The base of a turbomolecular pump, 200 a year, encloses the motor and lower bearing in foreline vacuum, sheds their heat to a water-cooled body above, and holds 600 N m if the rotor seizes. From the mounting face, rear at 90°, it meets four M8 screws on Ø100 at 45°; a Ø76 cap at 7 mm, with Ø47.9 spigot and four M4 on Ø64 at 45°; a bearing retainer at 14.8 mm, three M3 on Ø37 at 0° and a 3.4 mm vent hole on the same circle at 180°; a Ø26 bearing from 16 to 24 mm, floating in 1.5 mm rubber rings; a Ø53.8 motor core from 35 mm, its Ø46 end turns from 28 mm; and the body at 55 mm, with Ø107.97 spigot 4 mm deep and three M5 on Ø143 at 60°. A 32 mm square lead socket sits 57 mm behind the axis and 29 mm up, on four M4 24 mm apart.

A seized rotor puts 600/0.05/4 = 3.0 kN of shear on each M8 screw, so the threads run 16 mm deep into a solid foot. I turn the housing from 6061 bar and mill its pockets. At 200 a year a casting would need a pattern, and its pores would need sealing.

The bearing seat is 26.3 mm, 0.15 mm clear a side. Two grooves of 28.6 mm leave 1.3 mm for the 1.5 mm rings, a 13% squeeze. A 3 mm vent beside the seat lets the room below be pumped without drawing gas through the bearing.

The core is bonded into a 54 mm bore. Thick metal round it carries heat up to the cooled body, and five fins shed a little more. The 108 mm register has only 0.015 mm a side, to line up the bearings. Rebates 1.5 mm deep squeeze 2 mm O-rings by 25% while the faces meet metal to metal. Three pockets admit a spanner to the M5 bolts.

The part in build123d (millimetres):

```python
"""Lower housing."""

from collections import namedtuple
from math import cos, radians, sin
from build123d import *

EDGE = 0.4  # chamfer
SEAL_H = 1.5
SEAL_W = 2.8
SPIGOT_H = 4
CLEAR = {3: 3.4, 4: 4.5, 5: 5.5}  # clearance holes by thread
Thread = namedtuple("Thread", "d pitch depth drill drill_depth")  # a blind tapped hole
BODY_R = 76.5
BODY_Z = 55
LOWER_SPIGOT_R = 54
BOLT_D, BOLT_R = 5, 71.5
LOWER_ANGLES = range(60, 360, 120)
LOWER_FLANGE = 6.5
POCKET_W, POCKET_H, POCKET_CORNER = 22, 8, 3
FLUTE_W, FLUTE_L, FLUTE_FILLET = 10, 30, 4
POCKET_BACK = BOLT_R - FLUTE_W / 2
SPANNER_BACK = 62  # the pockets go deeper than their flutes, for a spanner's jaws
FOOT_R, FOOT_H, FOOT_CONE_H = 68.5, 4, 6
FIN_RADII, FIN_Z, FIN_T, FIN_PITCH, FIN_ROOT_R = (68.5, 70.5, 71, 72.5, 73.5), 10, 3, 7, 60
NAPE_R, NAPE_Z = 68, 44.5
CAP_R = 38
CAP_Z = 7
CAP_BORE_R = 24
CAP_SCREW_R = 32
CAP_SCREWS = 4
BLIND_M4 = Thread(4, 0.7, 7.5, 3.3, 9.5)
ANCHOR, ANCHOR_R = Thread(8, 1.25, 16, 6.8, 20), 50  # four M8 in the foot take the torque of a rotor crash
RETAINER_SCREW_R = 18.5
VENT_D = 3
SOCKET_Y = 57
SOCKET_Z = 29
SOCKET_HOLES = 24
SOCKET_FLAT, SOCKET_CORNER, WIRE_BORE_D, WIRE_BORE_END = 34, 4.5, 18, 20
WIRE_WELL_D, WIRE_WELL_Y = 20, 41
BEARING_OD = 26
BEARING_W = 8
LOWER_BEARING_Z = 16
SEAT_R, LIP_R, LIP_T = BEARING_OD / 2 + 0.15, 10.7, 1.8  # the races float in rubber; the seat only stops them short of a blade rub
DAMPER_W = 2
DAMPER_R = 14.3
DAMPER_AT = (2, 6)
THRUST_GAP = 1.2
RETAINER_TOP, LIP_Z = LOWER_BEARING_Z - THRUST_GAP, LOWER_BEARING_Z + BEARING_W + THRUST_GAP
CORE_Z = 35
CORE_R = 27
WINDING_ROOM_R = 25.5


def section(profile):
    """Half section through the axis, from (radius, height) corners."""
    return Face(Wire.make_polygon([(r, 0, z) for r, z in profile]))


def ring(inner, outer, low, high):
    return section([(inner, low), (outer, low), (outer, high), (inner, high)])


def radial(angle, radius, z):
    """A plane that looks outward from the axis, with its y upward."""
    out = Vector(1, 0, 0).rotate(Axis.Z, angle)
    return Plane(out * radius + Vector(0, 0, z), x_dir=out.rotate(Axis.Z, 90), z_dir=out)


def bore(plane, d, depth, places=((0, 0),)):
    """Flat-bottomed holes into the part being built."""
    with BuildSketch(plane, mode=Mode.PRIVATE) as holes:
        with Locations(*places):
            Circle(d / 2)
    extrude(holes.sketch, amount=-depth, mode=Mode.SUBTRACT)


def tapped(plane, thread, places=((0, 0),)):
    bore(plane, thread.drill, thread.drill_depth, places)
    bore(plane, thread.d, thread.depth, places)


def circle_of(radius, angles):
    return [(radius * cos(radians(a)), radius * sin(radians(a))) for a in angles]


LOWER_BOLTS = circle_of(BOLT_R, LOWER_ANGLES)
CAP_HOLES = circle_of(CAP_SCREW_R, range(45, 360, 360 // CAP_SCREWS))
ANCHOR_HOLES = circle_of(ANCHOR_R, range(45, 360, 90))
RETAINER_HOLES, VENT = circle_of(RETAINER_SCREW_R, (0, 120, 240)), (-RETAINER_SCREW_R, 0)
SOCKET_SCREWS = [(x * SOCKET_HOLES / 2, y * SOCKET_HOLES / 2) for x in (-1, 1) for y in (-1, 1)]
SOCKET_PLANE = radial(90, SOCKET_Y, SOCKET_Z)


def screw_pocket(back):
    """Room for a screw's head on the +x side, standing on z = 0, and the flute by which the screw goes in."""
    with BuildPart() as pocket:
        with BuildSketch(radial(0, POCKET_BACK, 0)):
            with Locations((0, FLUTE_L / 2)):
                SlotOverall(FLUTE_L, FLUTE_W, rotation=90)
        extrude(amount=BODY_R - POCKET_BACK + 1)
        fillet(pocket.faces().sort_by(Axis.X)[0].edges(), FLUTE_FILLET)
        with BuildSketch(radial(0, back, 0)):
            with Locations((0, POCKET_H / 2)):
                RectangleRounded(POCKET_W, POCKET_H, POCKET_CORNER)
        extrude(amount=BODY_R - back + 1)
    return pocket.part


FINS = [(r, FIN_Z + k * FIN_PITCH) for k, r in enumerate(FIN_RADII)]
LOWER_DECK = BODY_Z - SPIGOT_H - 0.5
LOWER_OUTSIDE = [(FOOT_R - EDGE, 0), (FOOT_R, EDGE), (FOOT_R, FOOT_H), (FIN_ROOT_R, FOOT_CONE_H),
                 *[p for r, z in FINS for p in ((FIN_ROOT_R, z), (r, z), (r, z + FIN_T), (FIN_ROOT_R, z + FIN_T))][:-1],
                 (NAPE_R, NAPE_Z), (NAPE_R, BODY_Z - LOWER_FLANGE), (BODY_R, BODY_Z - LOWER_FLANGE),
                 (BODY_R, BODY_Z - EDGE), (BODY_R - EDGE, BODY_Z)]
CAP_ROOM = [(CAP_R + 0.5, 0), (CAP_R + 0.5, CAP_Z), (CAP_BORE_R + SEAL_W, CAP_Z), (CAP_BORE_R + SEAL_W, CAP_Z + SEAL_H),
            (CAP_BORE_R, CAP_Z + SEAL_H), (CAP_BORE_R, RETAINER_TOP)]
MOTOR_ROOM = [(LIP_R, LIP_Z + LIP_T), (WINDING_ROOM_R, LIP_Z + LIP_T), (WINDING_ROOM_R, CORE_Z), (CORE_R, CORE_Z),
              (CORE_R, LOWER_DECK), (LOWER_SPIGOT_R, LOWER_DECK), (LOWER_SPIGOT_R, BODY_Z - SEAL_H),
              (LOWER_SPIGOT_R + SEAL_W, BODY_Z - SEAL_H), (LOWER_SPIGOT_R + SEAL_W, BODY_Z)]
LOWER_SEAT = [(SEAT_R, RETAINER_TOP), (SEAT_R, LIP_Z), (LIP_R, LIP_Z)]


def damper_grooves(bearing_z):
    return [(DAMPER_R, bearing_z + up - DAMPER_W / 2, bearing_z + up + DAMPER_W / 2) for up in DAMPER_AT]


pocket, motor_floor = Rot(X=180) * screw_pocket(SPANNER_BACK), Plane.XY.offset(LIP_Z + LIP_T)
with BuildPart() as housing:
    revolve(section(LOWER_OUTSIDE + (CAP_ROOM + LOWER_SEAT + MOTOR_ROOM)[::-1]), Axis.Z)
    revolve([ring(LIP_R, *groove) for groove in damper_grooves(LOWER_BEARING_Z)], Axis.Z, mode=Mode.SUBTRACT)
    add([Location((0, 0, BODY_Z - LOWER_FLANGE), a) * pocket for a in LOWER_ANGLES], mode=Mode.SUBTRACT)
    bore(Plane.XY.offset(BODY_Z), CLEAR[BOLT_D], LOWER_FLANGE, LOWER_BOLTS)
    tapped(Plane.XY.offset(CAP_Z).reverse(), BLIND_M4, CAP_HOLES)
    tapped(Plane.XY.reverse(), ANCHOR, ANCHOR_HOLES)
    bore(motor_floor, 3, LIP_Z + LIP_T - RETAINER_TOP, RETAINER_HOLES)
    bore(motor_floor, VENT_D, LIP_Z + LIP_T - RETAINER_TOP, [VENT])
    with BuildSketch(SOCKET_PLANE):
        RectangleRounded(SOCKET_FLAT, SOCKET_FLAT, SOCKET_CORNER)
    extrude(amount=BODY_R, mode=Mode.SUBTRACT)
    bore(SOCKET_PLANE, WIRE_BORE_D, SOCKET_Y - WIRE_BORE_END)
    tapped(SOCKET_PLANE, BLIND_M4, SOCKET_SCREWS)
    bore(Plane.XY.offset(LOWER_DECK), WIRE_WELL_D, LOWER_DECK - SOCKET_Z, [(0, WIRE_WELL_Y)])

result = housing.part
```
